Under a robot's slurry pump lies a suction box, and this part is its roof and the pump's seat. From the pump's upright axis: an 88.9 mm suction pipe comes up through the middle; the pump's foot has four M8 threads on a 124 circle, at 45 degrees to the line of travel, inside a gasket of 170 diameter. Two 15.9 mm arm plates run fore and aft beneath, 160 apart between centres, and rise past the deck from 128 behind the axis, leaning forward to 124 at its top face. The box's 4.8 mm rear wall meets the deck from below, 85 behind. The round back of a hood crosses 109 ahead. The pump weighs 27 kg, reacts 26 N m, and may hold 3 bar. Its screws must be reached from below. Yearly need: 60.

The seat must stay flat under a gasket after pipe, arms, rear wall and hood have all been welded to it. I take 9.53 mm S355 plate, laser-cut.

The outline is a disc of 140 radius. At the arms' inner faces it reaches 120 behind the axis, 8 short of where they rise and still 4 short at its top face, and it covers the whole gasket. In front it is cut straight at 109 to butt against the hood.

The centre hole is 0.3 larger than the pipe, a close gap for the weld. Four 9 mm holes on the 124 circle let bolts go up into the pump's foot, so nothing has to be undone from above. A bolt head stays 10 clear of the pipe and 20 clear of the arms, enough for a socket. At 3 bar the pipe's opening lifts the pump with 1.9 kN, under 0.5 kN a bolt.

The holes are drilled in a jig, the edges tumbled, and the deck is painted with the head.

The part in build123d (millimetres):

```python
"""Pump deck, drawn about the pump's axis, with its underside at z = 0 and x to the rear.

HOOD_AT, DECK_Z and PUMP_X count from the axis about which the head lifts.
"""

import math
from build123d import *

T10 = 9.53
GASKET_SET = 1.6
CLEAR = {3: 3.4, 4: 4.5, 5: 5.5, 6: 6.6, 8: 9, 10: 11, 12: 13, 16: 17}  # clearance holes
FIT_UP = 0.15  # gap between plates that are welded edge to edge
HOOD_AT = (-313, -148)
HOOD_R = 113
DECK_Z = -47
DECK_R = 140
DIP_D = 88.9
PUMP_X = -135
FOOT_PCD = 124


def polar(r, degrees, centre=(0, 0)):
    return (centre[0] + r * math.cos(math.radians(degrees)), centre[1] + r * math.sin(math.radians(degrees)))


def ring(pcd, count, start=0, centre=(0, 0)):
    return [polar(pcd / 2, start + 360 * k / count, centre) for k in range(count)]


DECK_UNDER = DECK_Z - GASKET_SET - T10


def hood_back(z):
    """Where the hood's round back lies at this height."""
    return HOOD_AT[0] + math.sqrt(HOOD_R**2 - (z - HOOD_AT[1]) ** 2) + FIT_UP


FOOT_HOLES = ring(FOOT_PCD, 4, 45)

front = hood_back(DECK_UNDER) - PUMP_X
with BuildPart() as deck:
    with BuildSketch():
        Circle(DECK_R)
        split(bisect_by=Plane.YZ.offset(front))
        Circle(DIP_D / 2 + FIT_UP, mode=Mode.SUBTRACT)
        with Locations(*FOOT_HOLES):
            Circle(CLEAR[8] / 2, mode=Mode.SUBTRACT)
    extrude(amount=T10)

result = deck.part
```
